Please design the lower skin of a right outer wing panel for a 29 kg unmanned aircraft. Tubes and a spar take the bending; the skin gives the shape and carries air load, taken as 750 Pa all over.

Datum: leading edge at the root, x aft, y outboard.
- Chord 368 at y 0, 246 at y 991; the leading edge sweeps back 43. The underside is flat behind 22% of the chord.
- The upper skin meets it on the chord plane.
- Rib centres: y 1.5, 74, 255, 348, 490, 650, 800, 950.
- Aileron from y 350 outward; its hinge passes x 279.5, y 443 and sweeps forward 4.6°. A spar's back face lies 4 ahead of it.
- Steel washers, 12 across, pass through at x 90.5 and 253.4, y 44.5.
- Servo cover, 84 × 82, centred at x 176, y 418, square to the hinge.
- The tip is bevelled 53° from below and raked 3°: on the chord plane it meets the trailing edge at y 991, and the leading edge 13 further inboard.

It stands in the sun at 35 °C. 100 a year.

At 100 a year a metre-long shell suits sheet forming over a plug, which needs no metal mould. ABS forms well, bonds and takes paint; light grey keeps it cooler in the sun.

The widest bay between ribs is 178 mm. A clamped strip 0.8 mm thick sees 0.00075 × 178² / (2 × 0.8²) = 19 MPa, about half of ABS's strength, so 0.8 mm will do.

The skin curls up only to the chord plane at the leading edge, so it lifts straight off its plug. The rest is routed. Outboard of y 350 the rear edge stops 4 mm ahead of the hinge, flush with the spar; the inside corner has a 2.6 mm radius for a 5 mm cutter.

The washer holes are 13 mm, so clamping force bypasses the plastic. The servo opening is 85 × 83, half a millimetre clear of the cover all round. The tip is trimmed along the bevel.

The model, in CadQuery:

```python
"""Right bottom skin."""

import math
import cadquery as cq

SKIN = 0.8
BOND, EDGE_BOND = 0.12, 0.17  # glue lines under a skin, and between the edges of two halves
LINING = SKIN + BOND
ROUTED_R = 2.6  # inside corners of the skins
WING_X, WING_Z, INCIDENCE = 688, 417, 2.2
CHORD, TIP_CHORD, TIP_SWEEP = 368, 246, 43
FLAT_FROM = 0.22  # the underside is flat and level from here aft
SEAM, SEAM_GAP = 450, 0.4
PANEL, DIHEDRAL, TIP_BEVEL, TIP_RAKE = 991, 0.6, 53, 3
SWEEP = math.degrees(math.atan((CHORD - TIP_CHORD - TIP_SWEEP) / PANEL))  # of the trailing edge and the aileron hinge
WING_UNDER = WING_Z - CHORD * math.sin(math.radians(INCIDENCE)) - SKIN
SEAT_HOLE = 13
SPAR_GAP = 4
AILERON_FROM = 350
AILERON_HORN = 443
AILERON_CHORD = 53
AILERON_HINGE_Z = 9.2
HORN_T = 2.5
BALL_LENGTH = 7
BALL_Y = (HORN_T + BALL_LENGTH) / 2
ARM_Z = 15.4
ARM_T = 3
SERVO_BALL = ARM_Z + ARM_T + BALL_LENGTH / 2
SERVO_Y = BALL_Y - SERVO_BALL
AILERON_SERVO_X = -95
COVER = (84, 82)
COVER_MID = (-10, 0.5)
BOOM_Y = 457
YOKE_X = (778, 941)
YOKE_BOLT = 38


def cos(a):
    return math.cos(math.radians(a))


def tan(a):
    return math.tan(math.radians(a))


def spot(place, *point):
    return (place * cq.Location(cq.Vector(*point))).toTuple()[0]


def wing_foil(y=0):
    """The underside of the section at y from the root of an outer panel."""
    chord, nose = CHORD + (TIP_CHORD - CHORD) * y / PANEL, TIP_SWEEP * y / PANEL

    def point(t):
        s = t * t
        return nose + chord * s, -(chord * tan(INCIDENCE) * (1 - s) + SKIN) * math.sqrt(1 - max(1 - s / FLAT_FROM, 0) ** 3)

    return point


def inside(foil, t, inset):
    (x, z), (x1, z1) = foil(t), foil(t + 1e-5)
    step = math.hypot(x1 - x, z1 - z)
    return (x - inset * (z1 - z) / step, z + inset * (x1 - x) / step) if t else (x + inset, 0)


def section(y):
    """Outline of the skin at y. Inside, it ends on the chord plane, one wall short of the trailing edge."""
    foil = wing_foil(y)
    outer, inner = ([inside(foil, k / 24, inset) for k in range(13)] for inset in (0, SKIN))
    end = foil(1)[0]
    return (
        cq.Workplane("XZ", origin=(0, y, 0))
        .spline(outer, parameters=list(range(13)))
        .lineTo(*foil(1))  # the flat underside is a plane
        .lineTo(end, 0)
        .lineTo(end - SKIN, 0)
        .lineTo(*inner[-1])
        .spline(inner[::-1], parameters=list(range(13)))
        .close()
        .val()
    )


def steps(a, b, step):
    count = round(abs(b - a) / step)
    return [a + (b - a) * k / count for k in range(count + 1)]


WING = cq.Location((WING_X, 0, WING_Z), (0, 1, 0), INCIDENCE)
OUTER = WING * cq.Location((0, SEAM + SEAM_GAP, 0), (1, 0, 0), DIHEDRAL)
AILERON_IN_PANEL = cq.Location(
    (CHORD - AILERON_HORN * tan(SWEEP) - AILERON_CHORD / cos(SWEEP), AILERON_HORN, AILERON_HINGE_Z), (0, 0, 1), SWEEP
)
AILERON_UNDER = -AILERON_HINGE_Z - SKIN - AILERON_CHORD * tan(INCIDENCE)  # the underside, below the hinge
COVER_IN_HINGE = cq.Location(
    (AILERON_SERVO_X, SERVO_Y, AILERON_UNDER + AILERON_SERVO_X * tan(INCIDENCE)), (0, 1, 0), -INCIDENCE
) * cq.Location((0, 0, LINING))
COVER_IN_PANEL = AILERON_IN_PANEL * COVER_IN_HINGE
BOOM_BOLTS = [(x, BOOM_Y + YOKE_BOLT) for x in YOKE_X]  # outer pair
PANEL_RISE = math.degrees(math.atan(tan(DIHEDRAL) + tan(SWEEP) * tan(INCIDENCE)))  # of an outer panel's flat underside


def underside(y):
    return WING_UNDER + max(y - SEAM, 0) * tan(PANEL_RISE)


def in_plan(place, x, y, z):
    """Where a point of the aircraft lies in the plan of a wing panel."""
    return spot(place.inverse, x, y, z)[:2]


def beyond_tip():
    """What lies outboard of the line in which the skin meets the tip's bevel."""
    def point(t):
        y = PANEL
        for _ in range(4):
            x, z = inside(wing_foil(y), t, SKIN / 2)
            y = PANEL + (x - TIP_SWEEP - TIP_CHORD) * tan(TIP_RAKE) + z * tan(TIP_BEVEL)
        return x, y

    edge = [point(t) for t in steps(0.1, 0.99, 0.05)]
    return (
        cq.Workplane("XY")
        .spline(edge, parameters=list(range(len(edge))))
        .lineTo(CHORD, edge[-1][1])
        .lineTo(CHORD, PANEL + 60)
        .lineTo(0, PANEL + 60)
        .lineTo(0, edge[0][1] + 40)
        .close()
        .extrude(50, both=True)
    )


def aileron_cutout():
    edge = [spot(AILERON_IN_PANEL, -SPAR_GAP, y, 0)[:2] for y in (0, 700)]
    inner = (edge[0][0] + (edge[0][1] - AILERON_FROM) * tan(SWEEP), AILERON_FROM)
    return (
        cq.Workplane("XY")
        .polyline([inner, (CHORD, AILERON_FROM), (CHORD, edge[1][1]), edge[1]])
        .close()
        .extrude(50, both=True)
        .edges(cq.selectors.NearestToPointSelector((*inner, 0)))
        .fillet(ROUTED_R)
    )


def panel_skin():
    sheet = cq.Solid.makeLoft([section(0), section(PANEL + 35)], True)
    above = cq.Workplane("XY", origin=(0, 0, -EDGE_BOND / 2)).rect(3000, 3000).extrude(50)
    seats = (
        cq.Workplane("XY")
        .pushPoints([in_plan(OUTER, x, y, underside(y)) for x, y in BOOM_BOLTS])
        .circle(SEAT_HOLE / 2)
        .extrude(50, both=True)
    )
    x, y = spot(COVER_IN_PANEL, *COVER_MID, 0)[:2]
    servo_bay = (
        cq.Workplane("XY")
        .box(COVER[0] + 1, COVER[1] + 1, 100)
        .edges("|Z")
        .fillet(5.5)
        .rotate((0, 0, 0), (0, 0, 1), SWEEP)
        .translate((x, y, 0))
    )
    return (
        cq.Workplane(obj=sheet)
        .cut(above)
        .cut(beyond_tip())
        .cut(aileron_cutout())
        .cut(seats)
        .cut(servo_bay)
    )


result = panel_skin()
```
